- Job: ties the two front legs of a sauce dispenser's welded stand together at the top.
- Legs: 32 mm square stainless tube, centres 530 mm apart, so 498 mm between their inner faces. Their tops are 607 mm above the floor, and their front faces lie in one plane.
- Above: a crumb tray slides forward over the rail, its underside 608.5 mm above the floor.
- Below: a sauce tub is drawn out forwards and needs everything up to 575 mm free.
- Load: two people may lift the 65 kg machine by its frame; allow 320 N at mid-span.
- Environment: splashed with sauce and washed down daily.
- Quantity: 300 a year.

The tray and the tub leave a band from 575 to 608 mm for the rail. I take 304 square tube of 25 × 1.5 mm: set flush with the leg tops, it ends at 582 mm and leaves the tub 7 mm.

320 N in the middle of 498 mm gives 40 N m, or about 45 MPa in this section; 304 yields at about 205 MPa.

The tube is sawn square to 498 mm and butts against the legs, so it needs no notching. Welding closes both ends, and the trapped air would blow through the last of the weld. One 4 mm hole in the middle of the underside lets it out, and faces away from splashes. The daily wash would still reach it: left open, it would let water and sauce collect where nobody can clean, and drip towards the tub. So once the rail has cooled, the welder closes the hole with a spot of TIG weld, using filler rod, and dresses it flush. The program shows the rail as it goes to the welder, with the hole open.

CAD program (CadQuery, mm):

```python
"""Top front rail. It runs along x, z is up, and the origin is the middle of the tube, 594.5 mm above the floor."""

import cadquery as cq

LEG = 32
TOP_RAIL = 25
TUBE_WALL = 1.5
TUBE_R = 3
LEG_X = 265
RAIL_FRONT = 2 * LEG_X - LEG
VENT_D = 4  # lets the closed rails breathe while they are welded; once they are cool it is TIG-welded shut and dressed flush


def square_tube(side, length):
    bore_side = side - 2 * TUBE_WALL
    bore = cq.Workplane("XY").box(length, bore_side, bore_side).edges("|X").fillet(TUBE_R - TUBE_WALL)
    return cq.Workplane("XY").box(length, side, side).edges("|X").fillet(TUBE_R).cut(bore)


side = TOP_RAIL
length = RAIL_FRONT

vent = cq.Workplane("XY", origin=(0, 0, -side / 2)).circle(VENT_D / 2).extrude(TUBE_WALL)
rail = square_tube(side, length).cut(vent)

result = rail
```
